This ring is the visible lower lip of the slit through which a robot's laser scanner looks out. Radii are from the robot's axis, and heights from the tops of six threaded M4 standoffs at radius 190 mm, 60 degrees apart.

- A removable body shell has a flat top flange at −1 mm. It slides out sideways under the ring. The flange starts at radius 197 and rounds off downward from 225; the ring should hide all of the flat.
- Cable grommets reach out to radius 175 and must stay free.
- Sensor beams pass radius 210 at height 11 and fall outward at 18 degrees.
- The slit's upper lip lies at 16 mm.

The ring carries nothing but an occasional hand. It is seen from above, in dark red. 500 a year.

A ring 454 mm across, thin and almost flat, at 500 a year: vacuum-forming needs only a one-sided tool, and a router then cuts mouth, rim and screw holes. The sheet is ABS coloured through, designed at 3 mm, so a scratch doesn't show another colour.

The mouth has a radius of 178 mm, 3 mm clear of the grommets. The outer edge at 227 mm covers the shell's flat top. The ring lies on the standoffs at height 0, which leaves the shell's flange 1 mm to slide.

The outer edge runs 37 mm beyond the screws and would be floppy as flat sheet. A round bead between about 201 and 221 mm stiffens it. Its crest is at 6 mm; the beams pass there at about 10 mm. They come closest at the outer edge, where the ring's top is at 3 mm and the middle of a beam at 11 - 17 x tan 18° = 5.5 mm. That leaves 2.5 mm, so a beam up to 4.5 mm wide there stays clear. Six 4.5 mm holes take the M4 screws.

CAD program (CadQuery, mm):

```python
"""Lower trim. Heights are from the floor; the standoffs' tops, the brief's height 0, lie at 188."""

import math
import cadquery as cq

WALL = 3  # vacuum-formed ABS
LOWER_TRIM = [(0, 191, 0), (201, 191, 4), (208, 194, 8), (216, 194, 7), (221, 191, 3), (245, 191, 0)]
LOWER_TRIM_R = 227
LOWER_TRIM_MOUTH_R = 178
SUPPORT_Z = 182
TRIM_SCREW_R = 190
CLEAR = {2: 2.4, 3: 3.4, 4: 4.5, 5: 5.5, 6: 6.6, 8: 9, 10: 10.5}


def beside(line, by):
    """The (x, y, corner radius) polyline moved to its right."""
    ways = [(cq.Vector(b[:2]) - cq.Vector(a[:2])).normalized() for a, b in zip(line, line[1:])]
    moved = []
    for (x, y, radius), a, b in zip(line, [ways[0], *ways], [*ways, ways[-1]]):
        shift = cq.Vector(a.y + b.y, -a.x - b.x) * (by / (1 + a.dot(b)))
        moved.append((x + shift.x, y + shift.y, radius and radius + by * math.copysign(1, a.cross(b).z)))
    return moved


def rounded_line(sketch, line):
    """Lines and tangent arcs through (x, y, corner radius), drawn on from the line's first point."""
    for before, (x, y, radius), after in zip(line, line[1:], line[2:]):
        corner = cq.Vector(x, y)
        a = (corner - cq.Vector(before[:2])).normalized()
        b = (cq.Vector(after[:2]) - corner).normalized()
        reach = radius * math.tan(a.getAngle(b) / 2)
        start, end = corner - a * reach, corner + b * reach
        sketch = sketch.lineTo(start.x, start.y)
        if radius:
            sketch = sketch.tangentArcPoint((end.x, end.y), relative=False)
    return sketch.lineTo(*line[-1][:2])


underside = beside(LOWER_TRIM, WALL)[::-1]

profile = rounded_line(cq.Workplane("XZ").moveTo(*LOWER_TRIM[0][:2]), LOWER_TRIM)
profile = rounded_line(profile.lineTo(*underside[0][:2]), underside).close()
skin = profile.revolve(360, (0, 0, 0), (0, 1, 0))

ring = (
    cq.Workplane("XY", origin=(0, 0, SUPPORT_Z))
    .circle(LOWER_TRIM_R)
    .circle(LOWER_TRIM_MOUTH_R)
    .extrude(20)
)
screw_holes = (
    cq.Workplane("XY", origin=(0, 0, SUPPORT_Z))
    .polarArray(TRIM_SCREW_R, 0, 360, 6)
    .circle(CLEAR[4] / 2)
    .extrude(20)
)

result = skin.intersect(ring).cut(screw_holes)
```
